- Carries a laser scanner above a small computer on a model car. 2,000 a year.
- Datum: x to the left of the car's centreline, y rearward from the front pair of support posts.
- Support posts, M2.5, from below: x = 22 and −36, at y = 0 and 86.
- Scanner posts, M2.5, on top: x = ±28 at y = 7; x = ±20 at y = 77. The scanner weighs 170 g, with its mass about 30 mm up.
- A cooling fan, 40 × 40 mm, is centred at x = −19.5, y = 44. It stands about 4 mm below this part's underside and as far above its top. Its lead leaves to the right and stays plugged in when this part is lifted off.
- Room: a ribbon cable passes 15 mm ahead of the front posts; aerials 9 mm thick stand at x = ±45.5, y = 104.5.
- Worst load: a 15 g stop against a wall.

Eight posts in one plane call for a flat plate, and the fan has to come up through it. I cut it by laser from 2 mm aluminium 5052-H32 and anodise it black.

The plate is 80 × 100 mm, which takes in every post and stays clear of ribbon and aerials.

The fan comes within 1 mm of the plate's right edge, which leaves no wall for a closed window. So the opening is a notch, 45 mm along the car and open to the right. It leaves 2.5 mm ahead of and behind the fan, and 4.5 mm on its left.

The notch leaves a strip 34.5 mm wide on the left to join front and rear. In a 15 g stop the scanner pushes with 0.17 × 147 = 25 N, 30 mm up, or 750 N mm. Even if that strip took it all, its section of 23 mm³ would see 33 MPa.

All eight holes are 2.7 mm for M2.5 screws, and the corners are rounded by 1 mm.

The model, in CadQuery:

```python
"""Deck. Here y starts 21 mm ahead of the front support posts, so it is 21 more than in the brief; z starts at the underside."""

import cadquery as cq

SHEET = 2
M25_CLEAR = 2.7
CARRIER_X, CARRIER_Y = (-40.5, 39.5), (17, 117)
STACK_POSTS = [(x, y) for x in (22, -36) for y in (21, 107)]
SINK_AT = (-19.5, 65)
DECK_NOTCH_W, DECK_NOTCH_X, DECK_CORNER = 45, 5, 1
LIDAR_Y = 56
LIDAR_POSTS = [(28, -28), (-28, -28), (20, 42), (-20, 42)]


def block(xs, ys, zs):
    return (
        cq.Workplane("XY")
        .box(xs[1] - xs[0], ys[1] - ys[0], zs[1] - zs[0], centered=False)
        .translate((xs[0], ys[0], zs[0]))
    )


def around(middle, width):
    return middle - width / 2, middle + width / 2


def lidar_posts():
    return [(x, y + LIDAR_Y) for x, y in LIDAR_POSTS]


notch = block((CARRIER_X[0], DECK_NOTCH_X), around(SINK_AT[1], DECK_NOTCH_W), (0, SHEET))  # for the fan
holes = cq.Workplane("XY").pushPoints(STACK_POSTS + lidar_posts()).circle(M25_CLEAR / 2).extrude(SHEET)

deck = (
    block(CARRIER_X, CARRIER_Y, (0, SHEET))
    .cut(notch)
    .edges("|Z")
    .fillet(DECK_CORNER)
    .cut(holes)
)

result = deck
```
